Half of a worm drive's housing, on the side toward the hand. 1,000 a year.

Datum: output axis at the joint with the other half; x forward, y up, z away from the hand.
- Worm axis: along x at y = 24, z = 0. Bearings 19 × 6 mm lie at x = ±14 to ±20. Thrust 240 N either way, shared by both halves.
- Worm wheel: on the output axis, 39 mm diameter, z = −3.5 to 3.5; its 13 mm hub reaches down to z = −8.8.
- Gearmotor: 16 mm diameter, x = −29.5 to −80.5, restrained only against turning, by a plate on its front face: x = −29.5 to −28, 19 mm along y and 20 mm along z, centred on the worm axis.
- Fixed gear, on the outside at z = −12: 13 mm pilot; M2.5 screws at 50°, 220° and 300° and a 3 mm dowel at 350°, on a 19 mm circle.
- Carrying arm, on the same face: M3 at (−76, 2), (−76, 14), (−44, 8). Reaction up to 5.4 N·m.
- Circuit board: underside at z = 6, screws at (−24, 0.5), (−67, 0.5).
- Socket: rear end, y = 0.5, 13.2 mm wide, z = −5.5 to 6.
- Nothing beyond z = −12.6 near the axis, where an arm swings.

This half holds nearly everything in place, so I mould it in one piece. PA6 with 30% glass is stiff enough to keep worm and wheel in mesh.

The joint runs through the worm's axis. Every bearing and motor seat is then an open half-round, which the tool releases without slides. Thrust ribs 2.4 mm thick stand 0.15 mm off the bearings' outer faces, and a tie along their feet braces the rear one.

Walls are 1.8 mm. Under the fixed gear a 29 mm pad brings the floor to 3 mm, because the swinging arm's load enters there. The carrying arm's screws go into heat-set inserts in bosses of their own.

Three closing bosses rise past the joint, to z = 7.9, so that they can locate the other half. The rim has a lip 0.8 mm thick and 1.2 mm high, which laps the seam and helps keep grease in.

CAD program (CadQuery, mm):

```python
"""Inner case."""

import math
import cadquery as cq

DRAFT = 1.0
RIB_DRAFT = 0.55
INSERT_D = 4.0
INSERT_L = 4.0
INSERT_BOSS = 8.0
SCREW_BOSS = 5.0
SCREW_PILOT = 1.75
SCREW_FLOOR = 1.6
RIB_T = 1.5
CROSS_X = -76
CROSS_FOOT, CROSS_TOE, CROSS_EDGE = -3, (-44, 8), 5
CROSS_HOLES = [(CROSS_X, CROSS_FOOT + CROSS_EDGE), (CROSS_X, 14), CROSS_TOE]
CASE_HALF = 12
CASE_WALL = 1.8
CASE_EDGE_R = 3
LAP = (0.8, 1.2)
HINGE_R = 23
CASE_REAR = -98
CASE_OUTLINE = [(0, 0, HINGE_R), (15.5, 33, 8), (CASE_REAR + 9, 26, 9), (CASE_REAR + 4, -7.5, 4), (-62, -71.5, -60)]
CASE_SCREWS = [(0, 34), (-20.5, -12.5), (-90, 26.5)]
SCREW_SEAT = 9.5
PILOT_END = -1
BOSS_CORE = 2.5
CASE_FLOOR, CRADLE_FOOT, SEAT_RIB, THRUST_RIB, BEARING_LEDGE, END_PLAY = CASE_HALF - CASE_WALL, 12, 2.0, 2.4, 1.75, 0.15
WORM_MODULE = 1.0
WHEEL_TEETH = 36
WORM_D = 12
WORM_Y = (WORM_D + WORM_MODULE * WHEEL_TEETH) / 2
BEARING = (8, 11.5, 19)
BEARING_W = 6
WORM_SEAT = 14
MOTOR_D = 16
MOTOR_FACE = -29.5
MOTOR_PLATE = (19, 20, 1.5)
MOTOR_REST_X = -71
MOTOR_FLOAT = 0.4
SUN_PILOT = 13
SUN_PCD = 19
SUN_PAD = (29, -9)
SUN_SCREW_ANGLES, SUN_DOWEL_ANGLE, SUN_DOWEL = (50, 220, 300), 350, (3, 8)  # uneven, so that the gear fits one way only
BOARD_Z = 6
BOARD_HOLES = [(-24, 0.5), (-67, 0.5)]
SOCKET = (15, 13.2, 11.5)
SOCKET_Y = 0.5


def slope(angle):
    return math.tan(math.radians(angle))


def polar(radius, angle, centre=(0, 0)):
    return (centre[0] + radius * math.cos(math.radians(angle)), centre[1] + radius * math.sin(math.radians(angle)))


def headings(wheels):
    """Directions of the straights of a belt round wheels (u, v, radius); a positive radius turns it to the left."""
    spans = [(b[0] - a[0], b[1] - a[1], b[2] - a[2]) for a, b in zip(wheels, wheels[1:])]
    return [math.degrees(math.atan2(dv, du) - math.asin(min(max(dr / math.hypot(du, dv), -1), 1))) for du, dv, dr in spans]


def belt(wheels, left=0.0):
    """That belt, shifted to its left: a straight is (start, end), an arc (centre, radius, first heading, turn)."""
    ways, runs = headings(wheels), []
    for k, way in enumerate(ways):
        a, b = wheels[k], wheels[k + 1]
        if k:
            turn = (way - ways[k - 1]) % 360 if a[2] > 0 else -((ways[k - 1] - way) % 360)
            runs.append((a[:2], a[2] - left, ways[k - 1], turn))
        runs.append((polar(a[2] - left, way - 90, a), polar(b[2] - left, way - 90, b)))
    return runs


def along(run, share):
    if len(run) == 2:
        return tuple(a + (b - a) * share for a, b in zip(*run))
    return polar(run[1], run[2] + run[3] * share - 90, run[0])


def block(x, y, z):
    """A drafted rib or pad over the spans x and y, which narrows from z[0] to z[1] and has its size there."""
    grow = abs(z[1] - z[0]) * slope(RIB_DRAFT)
    width, depth = abs(x[1] - x[0]), abs(y[1] - y[0])
    return (
        cq.Workplane("XY", origin=(sum(x) / 2, sum(y) / 2, z[0]))
        .rect(width + 2 * grow, depth + 2 * grow)
        .workplane(offset=z[1] - z[0])
        .rect(width, depth)
        .loft(ruled=True)
    )


def post(at, diameter, z):
    """A drafted boss or core pin, which narrows from z[0] to z[1] and has its diameter there."""
    height = z[1] - z[0]
    return cq.Solid.makeCone(
        diameter / 2 + abs(height) * slope(RIB_DRAFT), diameter / 2, abs(height), cq.Vector(*at, z[0]), cq.Vector(0, 0, height)
    )


def ring_outline(wheels, inset):
    """The closed belt as a wire, ready to extrude."""
    runs = belt([*wheels, *wheels[:2]], inset)[1:]
    outline = cq.Workplane("XY").moveTo(*along(runs[0], 0))
    for run in runs[:-1]:
        if len(run) == 2:
            outline = outline.lineTo(*run[1])
        else:
            outline = outline.threePointArc(along(run, 0.5), along(run, 1))
    return outline.close()


def tub(wheels, inset, depth, edge_r):
    """A drafted body on a belt's outline, from its rim at z = 0 down to its floor, with a round edge there."""
    return ring_outline(wheels, inset).extrude(depth, taper=1.5 * DRAFT).faces(">Z").edges().fillet(edge_r).mirror("XY")


def worm_rib(x, foot, diameter):
    """A rib across the worm's axis between the levels x, notched round that diameter."""
    notch = cq.Solid.makeCylinder(diameter / 2, abs(x[1] - x[0]) + 2, cq.Vector(min(x) - 1, WORM_Y, 0), cq.Vector(1, 0, 0))
    return block(x, (foot, 2 * WORM_Y), (-CASE_HALF, 0)).cut(notch)


def case_half(midwall):
    """The tub, and the cradles of bearings, motor plate and motor."""
    ledge, ribs = BEARING[2] - 2 * BEARING_LEDGE, []
    for out in (1, -1):
        near, middle, far = out * (WORM_SEAT - END_PLAY), out * (WORM_SEAT + BEARING_W / 2), out * (WORM_SEAT + BEARING_W + END_PLAY)
        ribs += [
            ((near - out * RIB_T, near), WORM_Y - 3, ledge),
            ((middle - SEAT_RIB / 2, middle + SEAT_RIB / 2), CRADLE_FOOT, BEARING[2]),
            ((far, far + out * THRUST_RIB), CRADLE_FOOT, ledge),
        ]
    # The gearmotor floats on the worm, so that the bearings take all thrust; its plate only keeps it from turning
    behind_plate = MOTOR_FACE - MOTOR_FLOAT - RIB_T
    ribs += [((x, x + RIB_T), CRADLE_FOOT, MOTOR_D + MOTOR_FLOAT) for x in (MOTOR_FACE + MOTOR_PLATE[2] + MOTOR_FLOAT, behind_plate, MOTOR_REST_X)]
    # A tie along the ribs' feet braces the rear thrust rib; the front one stands against the wall
    cradles = block((behind_plate, -WORM_SEAT - (BEARING_W - SEAT_RIB) / 2), (CRADLE_FOOT, CRADLE_FOOT + RIB_T), (-CASE_HALF, 0))
    for rib in ribs:
        cradles = cradles.union(worm_rib(*rib))
    cradles = cradles.intersect(midwall)
    return tub(CASE_OUTLINE, 0, CASE_HALF, CASE_EDGE_R).cut(tub(CASE_OUTLINE, CASE_WALL, CASE_FLOOR, 1)).union(cradles)


def socket_window():
    return block(
        (CASE_REAR - 1, CASE_REAR + CASE_WALL + 1),
        (SOCKET_Y - SOCKET[1] / 2 - 0.2, SOCKET_Y + SOCKET[1] / 2 + 0.2),
        (2, BOARD_Z - SOCKET[2] - 0.2),
    )


SUN_HOLES, SUN_DOWEL_AT = [polar(SUN_PCD / 2, angle) for angle in SUN_SCREW_ANGLES], polar(SUN_PCD / 2, SUN_DOWEL_ANGLE)
BOSS_TOP = SCREW_SEAT - SCREW_FLOOR

root = -CASE_FLOOR - 0.5
case_midwall = tub(CASE_OUTLINE, CASE_WALL - 0.8, CASE_FLOOR + 0.5, 1.5)
lap = ring_outline(CASE_OUTLINE, CASE_WALL - LAP[0]).extrude(LAP[1]).cut(ring_outline(CASE_OUTLINE, CASE_WALL).extrude(LAP[1]))
case = case_half(case_midwall).union(lap).cut(socket_window())

case = case.union(post((0, 0), SUN_PAD[0], (root, SUN_PAD[1])))
for at in CASE_SCREWS:
    case = case.union(post(at, SCREW_BOSS, (root, BOSS_TOP)))
x, y = CASE_SCREWS[0]
case = case.union(block((x - RIB_T / 2, x + RIB_T / 2), (y, y + SCREW_BOSS), (root, 0)).intersect(case_midwall))
for at in BOARD_HOLES:
    case = case.union(post(at, SCREW_BOSS, (root, BOARD_Z)))
for at in CROSS_HOLES:
    case = case.union(post(at, INSERT_BOSS - 1, (root, INSERT_L + 0.7 - CASE_HALF)))

for places, top in ((CASE_SCREWS, BOSS_TOP), (BOARD_HOLES, BOARD_Z)):
    for at in places:
        case = case.cut(post(at, SCREW_PILOT, (top, PILOT_END)))
        case = case.cut(post(at, BOSS_CORE, (-CASE_HALF, PILOT_END - RIB_T)))

sun_holes = (
    cq.Workplane("XY", origin=(0, 0, -CASE_HALF))
    .circle(SUN_PILOT / 2 + 0.05)
    .pushPoints(SUN_HOLES)
    .circle(1.35)
    .pushPoints([SUN_DOWEL_AT])
    .circle(SUN_DOWEL[0] / 2 + 0.02)
    .extrude(CASE_HALF / 2, both=True)
)
cross_holes = (
    cq.Workplane("XY", origin=(0, 0, -CASE_HALF))
    .pushPoints(CROSS_HOLES)
    .circle(INSERT_D / 2)
    .extrude(INSERT_L + 2, both=True)
)

result = case.cut(sun_holes).cut(cross_holes)
```
